Two links of a lifting arm each turn in a fork whose inner faces lie 110 mm to either side of the middle. This part joins a link to its two sealed roller bearings, 30 x 62 x 25, whose outer faces lie 104 mm from the middle. A 30 mm pin runs through them, with a 38 mm tube between their inner rings, which two centring rings 55.2 mm across keep on the axis until the pin is in, and spacer flanges up to 61.4 mm across sit just outside them. One link is a steel tube of 108 mm that the part crosses at right angles; the other is a pair of 15 mm steel bars with inner faces 91 mm from the middle. The pair of bearings carries up to 41 kN across the axis. The yearly need is 120.

Both links can share one piece if it is a plain cross tube, so I turn it from thick S355 tube, which welds to either link. It is 76 mm across. That leaves 7 mm of wall round the bearings and still 16 mm of the 108 mm link tube on each side.

The length is 216 mm, 2 mm short of each fork face. The seats are 29 mm deep. The bearing fills 25, and the outer 4 mm shelter the spacer's flange. The bore between them is 56 mm, which leaves a 3 mm shoulder for each outer ring and 0.4 mm all round the inner tube's centring rings.

Each seat carries about 20.5 kN / (62 x 25) = 13 MPa. Fit matters more than strength: welding pulls the tube out of round, so the seats are only roughed on the lathe and are bored to 61.97 mm afterwards.

The model, in FreeCAD:

```python
"""Head boss."""

import FreeCAD as App
import Part
from FreeCAD import Vector

CHAMFER = 0.5
SNUG = 0.03
CHEEK_Y = 110
BOSS_D = 76
BOSS_BORE = 56
BOSS_GAP, SPACER_L = 2, 6  # from a fork's face to the boss and to its bearing
LINK_BEARING = (30, 62, 25)

gap = CHEEK_Y

seat, half, shoulder = LINK_BEARING[1] - SNUG, gap - BOSS_GAP, gap - SPACER_L - LINK_BEARING[2]
boss = Part.makeCylinder(BOSS_D / 2, 2 * half, Vector(0, 0, -half))
boss = boss.cut(Part.makeCylinder(BOSS_BORE / 2, 2 * half + 2, Vector(0, 0, -half - 1)))
for side in (-1, 1):
    boss = boss.cut(Part.makeCylinder(seat / 2, half - shoulder + 1, Vector(0, 0, side * shoulder), Vector(0, 0, side)))

# the rims of both ends and of the bore
rims = [e for e in boss.Edges if isinstance(e.Curve, Part.Circle)
        and (abs(abs(e.Curve.Center.z) - half) < 1e-4 or abs(e.Curve.Radius - BOSS_BORE / 2) < 1e-4)]
boss = boss.makeChamfer(CHAMFER, rims)

result = boss
Part.show(result)
```
